- Stands in the middle of a ring of twelve UV-C lamps. It throws their inward light back out, and leads cooling air from a fan below to the lamps' upper tips.
- Datum: the lamp ring's axis and the underside of the upper deck.
- The two decks are 542.9 mm apart. Each has a round recess, 142.8 mm across and 2.5 mm deep. Four rods hold the decks apart, and this part must not.
- Lamps stand at radius 118 mm, at 15° and every 30° on; their tips are 12.4 mm below the datum.
- A ring with a 146 mm bore surrounds it partway up.
- Inside runs a 9.5 mm cable tube, centred 64.6 mm from the axis.
- The fan's open annulus is 114 mm outside and 42 mm inside.
- No load but its own weight. Strong UV-C, all its life.

Aluminium reflects UV-C far better than stainless steel does, and it doesn't age in it. Nearly pure 1050 polishes well and rolls easily, so a laser-cut sheet, 0.76 mm thick, is rolled to a tube of 142 mm and polished. That leaves 0.4 mm of play in the recesses and 2 mm inside the ring. The cable tube still fits within.

The tube is 547 mm long, 0.9 mm less than the room between the recesses, so the rods alone set the decks' distance. The recesses hide its cut ends.

The fan's annulus is about 8,800 mm², and the outlets should not choke it. I cut 48 slots of 5 x 40 mm, 9,300 mm² together, in two rows of 24. That puts a column of slots on either side of each lamp. They begin 1 mm below the tips and end 91 mm below them, so the air leaves where it is wanted.

The model, in build123d:

```python
"""Reflector. The origin is on the axis at the tube's lower end, with z up; the underside of the upper deck is at z = 545.4."""

from build123d import *

RIM_TOP = 549
RIM_T = 12.7
RIM_Z = RIM_TOP - RIM_T
LINER_T = 15
SPACER_L = 82.5
SHELF_TOP = RIM_Z - LINER_T - SPACER_L
HOUSING_L = 331
FOOT_H = 25
FLOOR_T = 4.76
FLOOR_Z = SHELF_TOP + FOOT_H
FLOOR_TOP = FLOOR_Z + FLOOR_T
DECK_T = 17.5
COLUMN_R = 71
COLUMN_T = 0.76
COLUMN_SEAT = 2.5
OUTLET, OUTLET_DROPS, OUTLETS = (5, 40), (35, 85), [7.5 + 15 * k for k in range(24)]  # the reflector's air outlets, below its top
DECK_Z = FLOOR_TOP + HOUSING_L
DECK_TOP = DECK_Z + DECK_T
TOP_Z = 1360


def spoke(r, angle, z=0):
    """On a radius, with x outward."""
    return Rot(0, 0, angle) * Pos(r, 0, z)


def outward(r, angle, z=0):
    """On a radius, with z outward."""
    return spoke(r, angle, z) * Rot(0, 90, 0)


COLUMN_L = TOP_Z - DECK_TOP + 2 * COLUMN_SEAT - 0.9  # the rods alone set the decks' distance

with BuildPart() as column:
    with BuildSketch():
        Circle(COLUMN_R)
        Circle(COLUMN_R - COLUMN_T, mode=Mode.SUBTRACT)
    extrude(amount=COLUMN_L)
    with BuildSketch(*[outward(COLUMN_R, a, COLUMN_L - drop) for a in OUTLETS for drop in OUTLET_DROPS]):
        SlotOverall(*OUTLET[::-1])
    extrude(amount=-3, mode=Mode.SUBTRACT)

result = column.part
```
